In a small four-mesh gearbox, three identical clusters each pair a large wheel with a small pinion. This part is the pinion, and it also carries the wheel.

- It turns freely on a fixed, hardened 2.02 mm pin.
- The wheel to be carried has 28 teeth, tips of 8.8 mm, a 3.2 mm bore and 1.8 mm width. It must not slip at 0.1 N m.
- It drives another 28-tooth gear, 1.8 mm wide, at a ratio of 28:13. Module 0.3, 20°; the axes are 6.15 mm apart where that gear's profile shift is −0.3. The last cluster drives the output gear, whose shift is +0.24, at 6.3 mm.
- The last cluster passes on a tooth force of 38 N when the motor stalls.
- Two clusters stand end to end on one pin, between housing faces 10.3 mm apart. They need some end play.
- The wheel's teeth must stay at least 0.3 mm off the housing.
- Greased and enclosed. Six per car: 30,000 a year.

Gear and bearing in one piece need a hard surface, so the pinion is 42CrMo4, turned, reamed, hobbed and then hardened.

It has 13 teeth with a shift of +0.3, which avoids undercut and balances the mating gear's −0.3. With the output gear's +0.24 it suits the wider 6.3 mm. The roots are 3.33 mm across. The wheel's seat on one side and the 3 mm collar on the other are both smaller, so the hob runs out freely.

The seat is ground to 3.23 mm for a press fit in the 3.2 mm bore, and the wheel stops against the teeth. I estimate the grip at several times 0.1 N m, to be tested on samples. The press may close the pinion's bore by about 0.016 mm, so it starts at 2.05 mm and still turns on the pin.

Along the axis there are 0.4 mm of nose, which holds the wheel's teeth off the housing, 1.8 mm of seat, 2.5 mm of teeth and a 0.3 mm thrust collar. That makes 5.0 mm, so two clusters leave 0.3 mm of play.

The model, in CadQuery:

```python
"""Cluster pinion. Runs on a gear pin; the cluster wheel is pressed on its seat, up to the teeth."""

from math import acos, cos, degrees, pi, radians, sin, tan
import cadquery as cq

FINE_LEAD = 0.15
MODULE, PRESSURE_ANGLE, BACKLASH = 0.3, 20, 0.015
PINION_TEETH = 13
SHIFT = 0.3
NOSE_L, WHEEL_W, PINION_W, COLLAR_L = 0.4, 1.8, 2.5, 0.3
CLUSTER_L = NOSE_L + WHEEL_W + PINION_W + COLLAR_L
SPACER_D = 3
PIN_BORE = 2.05
WHEEL_BORE = 3.2
GEAR_PRESS = 0.03  # the plain seats that carry the torque, ground to h6, in bores reamed to H7


def polar(r, angle):
    return (r * cos(radians(angle)), r * sin(radians(angle)))


def tip_d(teeth, shift):
    return MODULE * (teeth + 2 + 2 * shift)


def gear_outline(teeth, shift):
    """Involute teeth, the first of them on +x."""
    angle = radians(PRESSURE_ANGLE)
    pitch_r = MODULE * teeth / 2
    base_r, tip_r, root_r = pitch_r * cos(angle), tip_d(teeth, shift) / 2, pitch_r - MODULE * (1.25 - shift)
    thick = MODULE * (pi / 2 + 2 * shift * tan(angle)) - BACKLASH

    def half(r):
        at = acos(min(base_r / r, 1))
        return degrees(thick / 2 / pitch_r + tan(angle) - angle - tan(at) + at)

    foot_r = max(base_r, root_r)
    mid_r = (foot_r + tip_r) / 2
    outline = cq.Workplane("XY").moveTo(*polar(foot_r, -half(foot_r)))
    for k in range(teeth):
        at, gap = k * 360 / teeth, (k + 0.5) * 360 / teeth
        outline = (
            outline.threePointArc(polar(mid_r, at - half(mid_r)), polar(tip_r, at - half(tip_r)))
            .threePointArc(polar(tip_r, at), polar(tip_r, at + half(tip_r)))
            .threePointArc(polar(mid_r, at + half(mid_r)), polar(foot_r, at + half(foot_r)))
            .threePointArc(polar(root_r, gap), polar(foot_r, 2 * gap - at - half(foot_r)))
        )
    return outline.close()


# The seat's nose stands out of the wheel, and keeps the wheel's teeth clear of the housing
seat = (
    cq.Workplane("XY")
    .circle((WHEEL_BORE + GEAR_PRESS) / 2)
    .extrude(NOSE_L + WHEEL_W)
    .faces("<Z")
    .edges()
    .chamfer(FINE_LEAD)
)
teeth = gear_outline(PINION_TEETH, SHIFT).extrude(PINION_W).translate((0, 0, NOSE_L + WHEEL_W))
# Thrust collar; on the middle one of the three clusters it also keeps the pinion's teeth clear of the gearbox's output gear
collar = cq.Workplane("XY", origin=(0, 0, CLUSTER_L - COLLAR_L)).circle(SPACER_D / 2).extrude(COLLAR_L)

pinion = seat.union(teeth).union(collar).faces("<Z").workplane().hole(PIN_BORE)
pinion = pinion.faces("<Z").edges(cq.selectors.RadiusNthSelector(0)).chamfer(FINE_LEAD)

result = pinion
```
